- Carries an operator's controls on the front of a steel post, about 1.5 m above the floor.
- Controls: two push buttons, a lamp and an emergency stop, all 22 mm devices for 22.5 mm holes. The small ones have 29.5 mm bezels, the stop a 58 mm collar. Behind each sits a contact block 40 mm wide and 30 mm high.
- The post's face is 110 mm wide. It has a window 46 mm wide and 166 mm high, and M4 threads 23 mm left and right, 87 mm above and below the window's middle.
- The stop gets struck with the palm. The wired set must come out to the front as one.
- Wiped with damp cloths. Three a year.

Everything behind the plate has to pass the 46 x 166 mm window, so the four devices stand in one column. The small ones are 35 mm apart: 5.5 mm between bezels, 5 mm between the contact blocks behind. The emergency stop goes lowest, 51 mm under the lamp. That leaves 7 mm between its collar and the lamp, so a hand striking it is less likely to meet another button.

The plate is 62 x 190 mm and overlaps the window by 8 mm at the sides and 12 mm at top and bottom. The post backs it all round when the stop is struck. Four M4 screws at the corners free the whole wired station.

I choose 2 mm stainless sheet because hands and wet cloths would wear paint off. Laser cutting makes outline and holes in one pass with no tooling, which suits three pieces. The corners are rounded to 4 mm.

CAD program (CadQuery, mm):

```python
"""Button plate."""

import cadquery as cq

PANEL_W = 62
PANEL_H = 190
PANEL_T = 2
BUTTONS = (64, 29, -6, -57)  # over the panel's middle; the last is the emergency stop
PANEL_SCREWS = [(x, z) for x in (-23, 23) for z in (-87, 87)]
METRIC = {4: (0.7, 4.5, 7, 8), 5: (0.8, 5.5, 8.5, 10), 6: (1, 6.6, 10, 11), 8: (1.25, 9, 13, 15), 10: (1.5, 11, 16, 18)}

result = (
    cq.Workplane("XY")
    .box(PANEL_W, PANEL_H, PANEL_T, centered=(True, True, False))
    .edges("|Z")
    .fillet(4)
    .faces(">Z")
    .workplane(origin=(0, 0, PANEL_T))
    .pushPoints([(0, z) for z in BUTTONS])
    .hole(22.5)  # IEC 60947-5-1 buttons
    .faces(">Z")
    .workplane(origin=(0, 0, PANEL_T))
    .pushPoints(PANEL_SCREWS)
    .hole(METRIC[4][1])
)
```
